This shaft carries a servo motor's rotor at up to 4,900 rpm; 3,000 a year. Stations are from the mounting face, forward positive. The output end is 19 k6 to +40 mm, with a 6 × 6 × 24 mm key centred at 26.5 mm and an M6 end thread; the flange's boss ends at +2.5 mm. Behind it follow a 20 mm lip seal to −3.5, a 20 mm bearing from −5.5 to −20.5, a 27 mm disc bore from −25.5 to −36, and a 25.1 mm core bore from −41 to −97 with a 2.5 mm plate of 25 mm bore at each end. Then come a 22 mm brake hub from −106 to −122, a 17 mm bearing from −126.5 to −138.5, and an encoder with a 1:10 taper, 10 mm at −145, drawn on by an M4 screw. Disc, core and hub are keyed. Loads are 600 N across at +20 mm, 150 N along, and 14.5 Nm.

Everything must slide on, so I put the largest diameter, a 30 mm collar, between disc and core and step down toward both ends. It is turned from C45 bar, and the journals are ground.

In the front bearing, 33 mm behind the load, bending is 600 × 33 = 19.8 Nm. On 20 mm that is 25 MPa, and with the torque about 30 MPa combined. The 19 mm ring groove beside it has much the same nominal stress, but its sharp corners raise that about threefold, to some 90 MPa. C45 bears about 250 MPa in rotating bending, so for strength plain C45 is ample.

The front bearing has to pass the seal's track, so the track is 19.95 mm and the journal 20.01 mm. At 4,900 rpm the track passes the lip at 5.1 m/s, which calls for about 55 HRC, and plain C45 has under 20, so it would wear and leak. I therefore have the track induction-hardened to at least 55 HRC under the seal, from +2.5 to −3.5 mm, then plunge-ground to Ra 0.2 to 0.8 µm, which leaves no spiral marks to pump grease past the lip. The bearing's ring groove begins only 0.7 mm behind the hardened length, so it is hard-turned between quench and grinding: cut earlier, its sharp corners could crack in the quench. The output shoulder stands at +4.5 mm, 2 mm clear of the boss. Grooves 1.3 mm wide take the retaining rings of bearing and hub.

The disc is shrunk on and the plates are pressed on, with seats of 27.04 and 25.05 mm. The core slides over the latter with 0.05 mm to spare, for bonding. All four key seats face the same way. The rear end is a cone 12 mm long with an M4 thread.

The model, in CadQuery:

```python
"""Shaft. z = 0 lies in the mounting face; the key seats face +y."""

import math
import cadquery as cq

LEAD_IN = 0.5
FRONT_BEARING, REAR_BEARING = (20, 52, 15), (17, 40, 12)  # 6304 and 6203, clearance C3
Z_FRONT_BEARING = -5.5
SHAFT_RING_T, RING_PLAY = 1.2, 0.1  # DIN 471
STACK_L = 56
Z_STACK = -41
SHAFT_D, SHAFT_L, Z_SHOULDER = 19, 40, 4.5  # 19 k6; its tip and its shoulder from the mounting face
END_TAP, END_TAP_CENTRE = (6, 16), 1.2  # DIN 332 D M6
RELIEF_W, RELIEF_DEEP = 1, 0.3
OUTPUT_KEY, KEY_SEAT, Z_KEY = (6, 6, 24), 3.5, 26.5  # DIN 6885 B
KEY = (6, 6, 14)  # DIN 6885 A, under disc and brake hub
TRACK_D = 19.95  # the seal's track, h11, which the bearing passes without touching; induction-hardened to 55 HRC and plunge-ground
DISC_BORE, COLLAR_D, CORE_BORE, HUB_BORE = 27, 30, 25, 22
STUB_D, TAPER, TAPER_L, Z_TAPER, STUB_TAP = 10, 0.1, 12, -145, (4, 10.5)  # the encoder's 1:10 cone
BEARING_FIT, CORE_FIT, DISC_FIT, SLIP = 0.01, 0.05, 0.04, 0.02
CORE_KEY = (4, 4, 50)
CORE_KEY_SEAT = 2.5
BALANCE_T = 2.5
Z_DISC = -36
HUB_L = 16
Z_HUB = -106
Z_REAR_BEARING = -126.5
TAP_DRILL = {3: 2.5, 4: 3.3, 6: 5}
PITCH = {3: 0.5, 4: 0.7, 6: 1}
TAP_RUNOUT = 3  # pitches drilled past the thread


def lean(depth, angle):
    return depth * math.tan(math.radians(angle))


def turned(*points):
    """A profile of (radius, z) points revolved about z."""
    return cq.Workplane("XZ").polyline(points).close().revolve(360, (0, 0), (0, 1))


def tapped_hole(size, length):
    """A blind tapped hole that goes down from z = 0, with its centre, its drill's run-out and point."""
    core, deep = TAP_DRILL[size] / 2, length + TAP_RUNOUT * PITCH[size]
    return turned((0, 0), (size / 2 + lean(END_TAP_CENTRE, 30), 0), (size / 2, -END_TAP_CENTRE), (size / 2, -length),
                  (core, -length), (core, -deep), (0, -deep - lean(core, 20)))


Z_ABUTMENT = Z_FRONT_BEARING - FRONT_BEARING[2]
Z_CORE_SEAT = Z_STACK + BALANCE_T
Z_HUB_END = Z_HUB - HUB_L
Z_STUB = Z_REAR_BEARING - REAR_BEARING[2] - 1
Z_STUB_END = Z_TAPER - TAPER_L
FRONT_STEPS = [(SHAFT_D + BEARING_FIT, SHAFT_L, Z_SHOULDER, LEAD_IN), (TRACK_D, Z_SHOULDER, Z_FRONT_BEARING, 0), (FRONT_BEARING[0] + BEARING_FIT, Z_FRONT_BEARING, Z_ABUTMENT, 0),
               (DISC_BORE + DISC_FIT, Z_ABUTMENT, Z_DISC, RELIEF_DEEP)]
REAR_STEPS = [(CORE_BORE + CORE_FIT, Z_CORE_SEAT, Z_HUB, LEAD_IN), (HUB_BORE - SLIP, Z_HUB, Z_REAR_BEARING, LEAD_IN), (REAR_BEARING[0] + BEARING_FIT, Z_REAR_BEARING, Z_STUB, LEAD_IN)]
SHAFT_GROOVES = [(SHAFT_D - 2 * RELIEF_DEEP, Z_SHOULDER, RELIEF_W), (FRONT_BEARING[0] - 1, Z_FRONT_BEARING, SHAFT_RING_T + RING_PLAY),
                 (HUB_BORE - 1, Z_HUB_END - SHAFT_RING_T - RING_PLAY, SHAFT_RING_T + RING_PLAY)]
KEY_SEATS = {"output": (OUTPUT_KEY[0] - SLIP, OUTPUT_KEY[2] + 1.5 * OUTPUT_KEY[0], Z_KEY + OUTPUT_KEY[0] / 4, SHAFT_D / 2 - KEY_SEAT),
             "disc": (KEY[0], KEY[2], Z_DISC + LEAD_IN + KEY[2] / 2, DISC_BORE / 2 - KEY_SEAT),
             "core": (CORE_KEY[0], CORE_KEY[2], Z_STACK - STACK_L / 2, CORE_BORE / 2 - CORE_KEY_SEAT),
             "hub": (KEY[0], KEY[2], Z_HUB - HUB_L / 2, HUB_BORE / 2 - KEY_SEAT)}


def cone_r(z):
    """The radius of the encoder's cone at a station."""
    return (STUB_D - TAPER * (Z_TAPER - z)) / 2


def shaft_profile():
    """(radius, z) from the output end over the collar to the encoder's cone."""
    points = []
    for d, start, end, lead in FRONT_STEPS:
        if lead:
            points.append((d / 2 - lead, start))
        points += [(d / 2, start - lead), (d / 2, end)]
    points += [(COLLAR_D / 2, Z_DISC), (COLLAR_D / 2, Z_CORE_SEAT)]
    for d, start, end, lead in REAR_STEPS:
        points += [(d / 2, start), (d / 2, end + lead), (d / 2 - lead, end)]
    tip = cone_r(Z_STUB_END + RELIEF_DEEP)
    return [*points, (STUB_D / 2, Z_STUB), (STUB_D / 2, Z_TAPER), (tip, Z_STUB_END + RELIEF_DEEP), (tip - RELIEF_DEEP, Z_STUB_END)]


shaft = turned((0, SHAFT_L), *shaft_profile(), (0, Z_STUB_END))
for d, low, width in SHAFT_GROOVES:
    shaft = shaft.cut(cq.Workplane("XY", origin=(0, 0, low)).circle(COLLAR_D / 2).circle(d / 2).extrude(width))
for width, length, middle, floor in KEY_SEATS.values():
    seat = cq.Plane(origin=(0, floor, middle), xDir=(0, 0, 1), normal=(0, 1, 0))
    shaft = shaft.cut(cq.Workplane(seat).slot2D(length, width).extrude(width))
shaft = shaft.cut(tapped_hole(*END_TAP).translate((0, 0, SHAFT_L)))
shaft = shaft.cut(tapped_hole(*STUB_TAP).rotate((0, 0, 0), (1, 0, 0), 180).translate((0, 0, Z_STUB_END)))

result = shaft
```
